This plate closes the rear of a robot's base and carries its connectors. IP65; 300 a year.

Seen from outside: x from the middle, z from the floor. The base's rear face is 116 mm wide at z 2, 110 at 151 and 76 at 186. Its M4 threads: (±51, 20), (±50, 84), (±48.5, 148), (±33, 179). A foam gasket lies between.

To carry:
- power socket at (20, 43): body 44.5 mm, M3 screws on a 39.7 square
- encoder socket at (-27, 40): body 29, M3 on a 29 square
- M8 air unions at (14, 77) and (32, 77); M16 signal socket at (-33, 72)
- M4 clinch earth stud at (-9, 78)
- four blind clinch standoffs, barrel 4.2, at (±36, 93) and (±36, 121)
- a cell-changing window, 62 x 32 about (0, 107); its lid has M4 screws at (±37.5, 107)

People pull at the plugs.

Everything here is a hole in a flat sheet, so I laser cut it from 5052-H32, which resists corrosion, and paint it.

The socket and lid screws go into the plate itself, which spares loose nuts behind it. That sets the thickness: 4 mm gives an M3 screw eight turns and an M4 almost six. It also keeps the plate stiff when someone pulls a plug. These ten threads go right through to the inside, so for IP65 the socket screws get thread lock, and the lid screws a bonded seal under the head.

The outline follows the rear face of the base, with eight 4.5 mm holes over its threads. The sockets get openings 0.5 mm larger than their bodies, 45 and 29.5 mm, and the air unions and signal socket 0.3 mm over their threads. The cell window has 5 mm corners. The standoffs stand beside it, so the board behind can span it.

Threads and clinch holes need truer sizes than a laser edge gives, so they are drilled in a jig after cutting. Standoffs and stud are clinched in before painting, which covers their heads.

The part in FreeCAD (millimetres):

```python
"""Connector plate, seen from outside: x from the middle, y up from the floor. z = 0 is the face on the gasket."""

import math
import FreeCAD as App
import Part
from FreeCAD import Vector

DRAFT = math.tan(math.radians(1.2))
CLEAR = {2.5: 2.9, 3: 3.4, 4: 4.5, 5: 5.5}
BOX_HALF = 57
BOX_TOP = 186
BOX_SHOULDER = 151
BOX_TOP_HALF = 38
PANEL_T = 4
PANEL_SCREWS = [(way * y, z) for y, z in ((51, 20), (50, 84), (48.5, 148), (33, 179)) for way in (1, -1)]
POWER_SHELL, ENCODER_SHELL = (50.8, 39.7, 44.5), (38, 29, 29)  # square-flange bayonet sockets, shells 28 and 20: flange, hole pitch, diameter
POWER_AT, ENCODER_AT = (20, 43), (-27, 40)
AIR_INLETS, SIGNAL_INLET, EARTH_AT = [(14, 77), (32, 77)], (-33, 72), (-9, 78)
BOARD_Z = 107
BOARD_PITCH = (72, 28)
CELL_WINDOW, CELL_LID_PITCH = (62, 32), 75  # the cell is changed through a lid of its own
STANDOFF_D = 4.2
EARTH_STUD = (4, 10)
AIR_THREAD = 8
SIGNAL_THREAD = 16


def oblong(x0, x1, y0, y1, r):
    return [(x0, y0, r), (x1, y0, r), (x1, y1, r), (x0, y1, r)]


def outline(points):
    """A closed line round the corners (x, y, radius) of an anticlockwise convex polygon."""
    arcs = []
    for a, b, c in zip(points[-1:] + points[:-1], points, points[1:] + points[:1]):
        corner, r = Vector(b[0], b[1], 0), b[2]
        into = (corner - Vector(a[0], a[1], 0)).normalize()
        out = (Vector(c[0], c[1], 0) - corner).normalize()
        half = into.getAngle(out) / 2
        middle = corner + (out - into).normalize() * (r / math.cos(half) - r)
        arcs.append((corner - into * (r * math.tan(half)), middle, corner + out * (r * math.tan(half))))
    edges = []
    for a, b in zip(arcs, arcs[1:] + arcs[:1]):
        edges += [Part.Arc(*a).toShape(), Part.LineSegment(a[2], b[0]).toShape()]
    return Part.Wire(edges)


def prism(points, low, high):
    face = Part.Face(outline(points))
    face.translate(Vector(0, 0, low))
    return face.extrude(Vector(0, 0, high - low))


def grid(length, width, x=0.0, y=0.0):
    return [(x + u * length / 2, y + v * width / 2) for u, v in ((1, 1), (-1, 1), (-1, -1), (1, -1))]


def drills(points, d):
    """Cutters for holes through the plate."""
    return [Part.makeCylinder(d / 2, PANEL_T + 2, Vector(x, y, -1)) for x, y in points]


BOX_SIDE = [(BOX_HALF + 1.5, -20, 5), (BOX_HALF - 2, BOX_SHOULDER, 8), (BOX_TOP_HALF, BOX_TOP, 8)]


def box_outline(bottom=-20):
    side = [(BOX_SIDE[0][0] - (bottom + 20) * DRAFT, bottom, BOX_SIDE[0][2]), *BOX_SIDE[1:]]
    return side + [(-y, z, r) for y, z, r in side[::-1]]


BATTERY_LID_OPENING = oblong(-CELL_WINDOW[0] / 2, CELL_WINDOW[0] / 2, BOARD_Z - CELL_WINDOW[1] / 2, BOARD_Z + CELL_WINDOW[1] / 2, 5)
BATTERY_LID_SCREWS = [(way * CELL_LID_PITCH / 2, BOARD_Z) for way in (-1, 1)]
SOCKETS = {"Power": (POWER_AT, POWER_SHELL), "Encoder": (ENCODER_AT, ENCODER_SHELL)}

tools = [prism(BATTERY_LID_OPENING, -1, PANEL_T + 1)]
tools += drills(PANEL_SCREWS, CLEAR[4])
for at, shell in SOCKETS.values():
    tools += drills([at], shell[2] + 0.5)
    tools += drills(grid(shell[1], shell[1], *at), 3)
tools += drills(AIR_INLETS, AIR_THREAD + 0.3)
tools += drills([SIGNAL_INLET], SIGNAL_THREAD + 0.3)
tools += drills(BATTERY_LID_SCREWS, 4)
tools += drills(grid(*BOARD_PITCH, 0, BOARD_Z), STANDOFF_D)
tools += drills([EARTH_AT], EARTH_STUD[0])

plate = prism(box_outline(bottom=2), 0, PANEL_T)
result = plate.cut(tools)
Part.show(result)
```
